The play of a plain slide on its rail is set to a few hundredths of a millimetre by this piece, which lies in a 57 mm long groove of the slide and pushes a plastic sliding element up and toward the rail. Measured forward from the rail's flank and up from the drive's axis, the element's 45° face runs from (0.7, 12.7) to (1.3, 13.3), and the groove's floor rises forward at 20° from (0.5, 12.3), with free room to 4.3 forward and 15.9 high. Two M2.5 screws with 90° points come straight down 3.8 mm in front of the flank, 50 mm apart; side loads reach 300 N, and 5,000 pieces are needed a year.

A wedge of constant section can be drawn as a bar and only sawn, so that is what this is: brass, 56.8 mm long, tumbled to take off the burrs.

The section is 3.2 mm wide and 3 mm high. Its sole lies on the 20° ramp. One 45° bevel bears on the element, and another on the far side takes the screws' points. A screw going down so drives the wedge toward the rail and slightly down the ramp, and the element moves inward and up.

The angles make the setting fine. A quarter turn of M2.5 is 0.11 mm. The wedge moves 0.11 / 1.36 = 0.08 mm inward, and its bevel closes on the element by (1 − 0.36) × 0.08 / 1.41, or about 0.04 mm. The wedge runs almost the element's whole length, so it supports it between the screws too.

CAD program (CadQuery, mm):

```python
"""Gib."""

from math import radians, tan
import cadquery as cq

SLIDE_L = 65
PLATE_T = 2.5
WIPER_T = 1.5
BODY_L = SLIDE_L - 2 * (PLATE_T + WIPER_T)
ELEMENT_L = BODY_L - 0.2
ELEMENT_BOTTOM = 12.7
SEAT_BOTTOM = 12.5
GIB_W, GIB_H, GIB_BEVEL, GIB_SOLE, GIB_LAND = 3.2, 2.8, 1.3, 2.5, ELEMENT_BOTTOM - SEAT_BOTTOM
GIB_SLOPE = 20


def on_gib_ramp(run):
    """The point of the gib's ramp that lies so far in front of its toe."""
    return -run, run * tan(radians(GIB_SLOPE)) - GIB_LAND


def gib_section():
    """A wedge, from the top of its toe. One bevel lies under the front sliding element, and the screws' points bear on the other."""
    return cq.Workplane("YZ").polyline([
        on_gib_ramp(0), (0, 0), (-GIB_BEVEL, GIB_BEVEL), (-GIB_BEVEL, GIB_H), (GIB_BEVEL - GIB_W, GIB_H), (-GIB_W, GIB_H - GIB_BEVEL), on_gib_ramp(GIB_SOLE),
    ]).close()


gib = gib_section().extrude(ELEMENT_L / 2, both=True)

result = gib
```
